Lift motors on a drone's tubular arms need a mount between motor and tube clamps. Datum: the motor's axis, with x along the arm.

- Motor: 54 mm across, four M3 threads 6 mm deep on a 25 mm circle, at 45° to the arm. Its shaft end needs a free centre.
- Tube clamps: two, at x = ±38 mm, each with M3 bolts 16.5 mm either side of the tube. The same bolts draw the clamps shut.
- Thrust: 67 N, away from the tube on the upper motors and toward it on the lower ones; torque 1.6 N·m.
- The arm folds into a narrow bay: nothing beyond 30 mm either side of the axis.
- Every gram hangs at the arm's end.
- Outdoors, in rain.
- 320 a year.

All fixings lie in one plane, so a flat plate does the job, and the laser cuts outline, holes and windows in one pass. I use 3 mm 7075. An M3 × 8 screw then reaches 5 mm into the motor's 6 mm thread.

Thrust bends the plate between the clamps. At the windows beside the motor, 33.5 N × 19 mm on two 12 mm strips gives about 18 MPa, so cutting them out costs no useful strength and saves weight.

The outline is widest at the motor, 54.6 mm, inside the 60 mm allowed, and tapers to the clamp bolts. A 12 mm hole clears the shaft. Both ends stop 43.5 mm from the axis, 5.5 mm past the clamp bolts. Nothing is fastened beyond, so an end that ran on to 68 mm, even with a small window of its own, would add only dead weight: about 510 mm² × 3 mm, or 4.3 g on a plate of 29 g. Tumbling takes off the burrs, and anodising protects against rain.

CAD program (OpenSCAD, mm):

```openscad
// Motor plate.

$fn = 96;

SIDES = [-1, 1];  // the two sides of the arm, along y
ENDS = [-1, 1];  // toward the arm's pivot, toward its tip
COLLAR_X = 38;
COLLAR_W = 42;
COLLAR_BOLT_Y = 16.5;
MOTOR_PLATE_T = 3;
MOTOR_D = 54;
MOTOR_HOLE_R = 12.5;

CROSS = [45, 135, 225, 315];

// Rounds the outer corners of a 2D shape.
module rounded(r = 4) {
    offset(r = r) offset(delta = -r) children();
}

module outline() {
    x = COLLAR_X + 5.5;
    y = COLLAR_W / 2 + 1;
    y_mid = MOTOR_D / 2 + 0.3;
    rounded(4)
        polygon([[-x, -y], [0, -y_mid], [x, -y], [x, y], [0, y_mid], [-x, y]]);
}

// Round-cornered rectangle from x0 to x1, centred on the x axis.
module pocket(x0, x1, w, r = 4) {
    translate([(x0 + x1) / 2, 0])
        rounded(r)
            square([abs(x1 - x0), w], center = true);
}

linear_extrude(MOTOR_PLATE_T)
    difference() {
        outline();

        // clamp bolts
        for (e = ENDS, s = SIDES)
            translate([e * COLLAR_X, s * COLLAR_BOLT_Y])
                circle(d = 3.3);

        // motor screws and shaft
        for (a = CROSS)
            rotate(a)
                translate([MOTOR_HOLE_R, 0])
                    circle(d = 3.3);
        circle(d = 12);

        for (e = ENDS)
            pocket(e * 19, e * 32, 26, r = 4);
    }
```
